- Sits between the inner rings of two ball bearings on a gearbox's output shaft and sets their preload.
- Shaft: 35.01 across. Bearings: 35 x 72 x 17, sealed; the inner rings' shoulders are 48 across, with the seal lips just outside.
- The housing holds the outer rings 2.0 apart. To reach 1,500 N of preload, the inner rings must come about 0.25 closer than that; the exact figure differs from pair to pair and is gauged.
- It turns with the shaft and is squeezed endways; allow for 4,000 N.
- One per gearbox, 1,000 a year.

Preload comes from the difference between two gaps, so the thickness is the one size that matters here: 2.0 less 0.25, or 1.75. Bearings vary by more than I can allow, so each spacer is turned and parted from C45 tube with stock on it, then ground on both faces to the figure gauged on its own pair. Grinding both faces also makes them parallel; a wedge would tilt the inner rings.

The bore is 35.1, so it slides over the journal without scraping it. The outside is 45, which keeps 1.5 mm inside the rings' shoulders and well away from the seal lips. The inner rings' bore corners are rounded by up to 2 mm, so the rings may touch the spacer only from 39 across outward. Even the chamfered end then keeps about 350 mm² of contact, so 4,000 N presses with about 11 MPa and soft steel is enough. One end has 0.3 chamfers, and tumbling removes the last burrs.

The model, in FreeCAD:

```python
"""Bearing spacer. Thinner than the web between the outer rings, so that it sets the preload."""

import FreeCAD as App
import Part
from FreeCAD import Vector

SMALL_LEAD = 0.3
OUTPUT_BEARING = dict(bore=35, d=72, w=17, inner=48, outer=60, rim=68, sunk=0, ball=11, balls=9)  # 6207-2RS C4
WEB_T = 2
TAKE_UP = 0.25  # the spacer is ground to suit, for 1500 N of preload
SPACER_D, SPACER_T, SPACER_PLAY = 45, WEB_T - TAKE_UP, 0.1


def barrel(d, z0, z1):
    """A cylinder on the axis, from z0 to z1."""
    return Part.makeCylinder(d / 2, z1 - z0, Vector(0, 0, z0))


def rims(piece, *places):
    """The round edges about the axis at these (diameter, z)."""
    return [e for e in piece.Edges if isinstance(e.Curve, Part.Circle) for d, z in places
            if abs(2 * e.Curve.Radius - d) < 1e-3 and (e.Curve.Center - Vector(0, 0, z)).Length < 1e-3]


bore = OUTPUT_BEARING["bore"] + SPACER_PLAY
spacer = barrel(SPACER_D, 0, SPACER_T).cut(barrel(bore, 0, SPACER_T))
spacer = spacer.makeChamfer(SMALL_LEAD, rims(spacer, (SPACER_D, SPACER_T), (bore, SPACER_T)))

result = spacer
Part.show(result)
```
